A drone's 16 mm tubes are held in split clamps, and this is the half that the screws pull on; sixteen are needed a year, for use in a dry hall. Two M3 screws, 24 mm apart astride the tube, come through the opposite half, whose outer face lies 11 mm from the tube's axis, and their first 12 mm can be plain shank. In eight of the sixteen places the tube must be held before a plate is laid on this half's outer face, also 11 mm from the axis, and secured by lock nuts on the same screws; the worst tube presses on the half with 260 N.

The tube has to be tight before the plate and its nuts arrive, so the thread is in the clamp itself. Aluminium 6061-T6 holds an M3 thread well and is milled from a block: profiled on end, then faced to 8 mm thick.

The half is 32 mm wide and starts 0.25 mm from the tube's axis. Two such halves leave a 0.5 mm gap, so the screws pinch the tube before the faces meet. On 16 x 8 mm of projected bore, 260 N is only 2 MPa.

The plain shank reaches 1 mm past the axis and would jam in a full thread. Each hole is therefore opened to 3.4 mm for the first 2 mm, which also leaves room for the thread's run-out. There remain 8.75 mm of thread, nearly three diameters. The bore's edges are chamfered by 0.4 mm.

The part in build123d (millimetres):

```python
"""Tapped clamp half."""

from build123d import *

CLEAR = {2: 2.2, 2.5: 2.7, 3: 3.4}
TUBE = 16
CLAMP_H, CLAMP_W, CLAMP_T, CLAMP_BOLTS, CLAMP_GAP = 22, 32, 8, 24, 0.5
CLAMP_RELIEF = 2  # clears the plain shank of an M3 x 30
DOWN = (Align.CENTER, Align.CENTER, Align.MAX)
CUT = Mode.SUBTRACT


def at(x, y, z, way=(0, 0, 1)):
    """A place whose z points along way."""
    return Plane((x, y, z), z_dir=way).location


def bore(places, diameter, depth):
    with Locations(*places):
        Cylinder(diameter / 2, depth, align=DOWN, mode=CUT)


def make_clamp_half(hole=CLEAR[3], width=CLAMP_W):
    with BuildPart() as clamp:
        with BuildSketch():
            with Locations((0, (CLAMP_H + CLAMP_GAP) / 4)):
                RectangleRounded(width, (CLAMP_H - CLAMP_GAP) / 2, 1)
            Circle(TUBE / 2, mode=CUT)
            chamfer([v for v in vertices() if abs(v.X) < TUBE / 2 + 0.1], 0.4)
        extrude(amount=CLAMP_T / 2, both=True)
        bore([at(side * CLAMP_BOLTS / 2, CLAMP_H / 2, 0, (0, 1, 0)) for side in (1, -1)], hole, CLAMP_H)
    return clamp.part


with BuildPart() as clamp:
    add(make_clamp_half(3))
    bore([at(side * CLAMP_BOLTS / 2, CLAMP_GAP / 2, 0, (0, -1, 0)) for side in (1, -1)], CLEAR[3], CLAMP_RELIEF)

result = clamp.part
```
